- A rib in a drone's wing that shapes the skins and stops a sliding wing tube from going in too far.
- It stands along the airstream, its inner face 437 mm from the aircraft's centre. Datum: y aft, z up from the chord plane.
- The wing's chord here runs from y = -125 to 185. The skins' inner faces lie at z = 0.17c·u(1 - u)(0.8 - u) ± T·h(u), with c = 310, T = 32.7, u the share of the chord and h the NACA four-digit half-thickness for a thickness of 1.
- A strip fills the first 14 mm of the nose. The last 16 mm are for adhesive between the skins.
- The tube, 20 mm across and tapered to 17.6 at its end, ends against the inner face at (y -12, z 3). Hands push it with up to 100 N.
- A carbon spar of 14 mm crosses at (-57, 3), swept back by 22.8°. It must slide as the skins grow in the sun.
- A bundle of light leads crosses at (-30, 2) and needs 7 mm.
- 240 a year.

What matters is where this rib is left solid. The web between y = -26 and 8 has no opening, so the 20 mm tube meets a full face. Its end is tapered to 17.6 mm, so a push of 100 N shears a ring of π × 17.6 × 3 mm² by 0.6 MPa, which 3 mm birch plywood bears easily.

The outline is laser-cut 0.15 inside both skins, for adhesive. It starts 14 mm behind the leading edge and ends 16 mm before the trailing edge.

The spar crosses at a slant, so its opening is a slot: 14 / cos 22.8° + 3 × tan 22.8° + 0.3 = 16.7 long and 14.3 high. That leaves it free to slide. A 7 mm hole passes the leads.

Three rounded windows, at y = -104 to -74, 8 to 48 and 56 to 100, take out mass. They stay 5 mm from the skins so that a continuous rim supports the bond.

CAD program (CadQuery, mm):

```python
"""Wing rib whose web stops the sliding wing tube.

Drawn flat: X is the wing's y (aft), Y its z (up), and Z runs through the rib's thickness.
"""

import math
import cadquery as cq

SIDES = (1, -1)  # upper, lower skin
PLY = 3
BOND = 0.15  # glue line
SEAT_PLAY = 2 * BOND  # on the spar's diameter, so that it slides
ROOT = 240
TIP = 1086
SWEEP = 25
ROOT_NOSE, ROOT_CHORD, TIP_CHORD = -218, 352, 175
ROOT_THICK, TIP_THICK = 37, 19
CAMBER, REFLEX = 0.17, 0.8  # the camber line crosses the chord at this share and turns up
SEAM = 0.08  # half the glue line between an upper and a lower skin; the seam is flat, without washout
NOSE_LAP = 14
SOCKET_RIB_X = 437
SPAR_SHARE = 0.22
SPAR_Z = 3
SPAR_D = 14
RIB_TAIL, RIB_WEB = 16, 5
LANE_W, LANE_Y, LANE_Z = 7, -30, 2  # the way of the light leads


def steps(first, last, count):
    return [first + (last - first) * k / count for k in range(count + 1)]


def wing_nose(x):
    return ROOT_NOSE + (x - ROOT) * math.tan(math.radians(SWEEP))


def station(x):
    """Leading edge, trailing edge and thickness at x, from the root outwards."""
    share = (x - ROOT) / (TIP - ROOT)
    return wing_nose(x), wing_nose(x) + ROOT_CHORD + (TIP_CHORD - ROOT_CHORD) * share, ROOT_THICK + (TIP_THICK - ROOT_THICK) * share


def half_thickness(u):
    """NACA four-digit thickness form, at the share u of the chord."""
    return 5 * (0.2969 * math.sqrt(u) - 0.126 * u - 0.3516 * u**2 + 0.2843 * u**3 - 0.1036 * u**4)


def mould_line(x, u, side):
    nose, tail, thick = station(x)
    y = nose + (tail - nose) * u
    return y, CAMBER * (tail - nose) * u * (1 - u) * (REFLEX - u) + side * (SEAM + thick * half_thickness(u))


def skin_point(x, u, side, out=0.0):
    """A point of the upper (1) or lower (-1) mould line, or that far outside it."""
    y, z = mould_line(x, u, side)
    (y0, z0), (y1, z1) = mould_line(x, max(u - 1e-4, 0), side), mould_line(x, min(u + 1e-4, 1), side)
    (y2, z2), (y3, z3) = mould_line(x - 0.5, u, side), mould_line(x + 0.5, u, side)
    run = math.hypot(y1 - y0, z1 - z0)
    ny, nz = (-side * (z1 - z0) / run, side * (y1 - y0) / run) if u else (-1, 0)
    out *= math.hypot(1, ny * (y3 - y2) + nz * (z3 - z2))
    return x, y + ny * out, z + nz * out


def height(x, y, side, out=0.0):
    low, high = 0.0, 1.0
    for _ in range(22):
        u = (low + high) / 2
        low, high = (u, high) if skin_point(x, u, side, out)[1] < y else (low, u)
    return skin_point(x, u, side, out)[2]


def clear_height(places, side, gap=BOND):
    """How far up or down a frame reaches without touching the skin at any of these places."""
    return side * min(side * height(x, y, side, -gap) for x, y in places)


def spar_y(x):
    nose, tail = station(x)[:2]
    return nose + SPAR_SHARE * (tail - nose)


SPAR_SWEEP = math.degrees(math.atan2(spar_y(TIP) - spar_y(ROOT), TIP - ROOT))


def rib_blank(x, nose=NOSE_LAP):
    """The nose strips run on in front of it."""
    front, rear = station(x + PLY)[0] + nose, station(x)[1] - RIB_TAIL
    ys = [front + (rear - front) * k**2 for k in steps(0, 1, 20)]
    upper, lower = ([(y, clear_height([(x, y), (x + PLY, y)], side)) for y in ys] for side in SIDES)
    knots = list(range(len(ys)))
    return (
        cq.Workplane("XY")
        .spline(upper, parameters=knots)
        .lineTo(*lower[-1])
        .spline(lower[::-1], parameters=knots)
        .close()
        .extrude(PLY)
    )


def rib_window(x, front, rear):
    """A window between two places of a rib."""
    corners = [(y, height(x + PLY, y, side) - side * RIB_WEB)
               for y, side in ((front, -1), (rear, -1), (rear, 1), (front, 1))]
    return cq.Workplane("XY").polyline(corners).close().extrude(PLY).edges("|Z").fillet(2)


def slant_hole(y, z, d, sweep):
    """A swept tube or wire crosses a rib at a slant, so its hole is a slot."""
    slant = math.radians(sweep)
    length = round(d / math.cos(slant) + PLY * math.tan(slant) + SEAT_PLAY, 1)
    return cq.Workplane("XY").center(y, z).slot2D(length, d + SEAT_PLAY).extrude(PLY)


x = SOCKET_RIB_X

result = (
    rib_blank(x)
    .cut(slant_hole(spar_y(x + PLY / 2), SPAR_Z, SPAR_D, SPAR_SWEEP))
    .cut(cq.Workplane("XY").center(LANE_Y, LANE_Z).circle(LANE_W / 2).extrude(PLY))
)
for span in ((-104, -74), (8, 48), (56, 100)):
    result = result.cut(rib_window(x, *span))
```
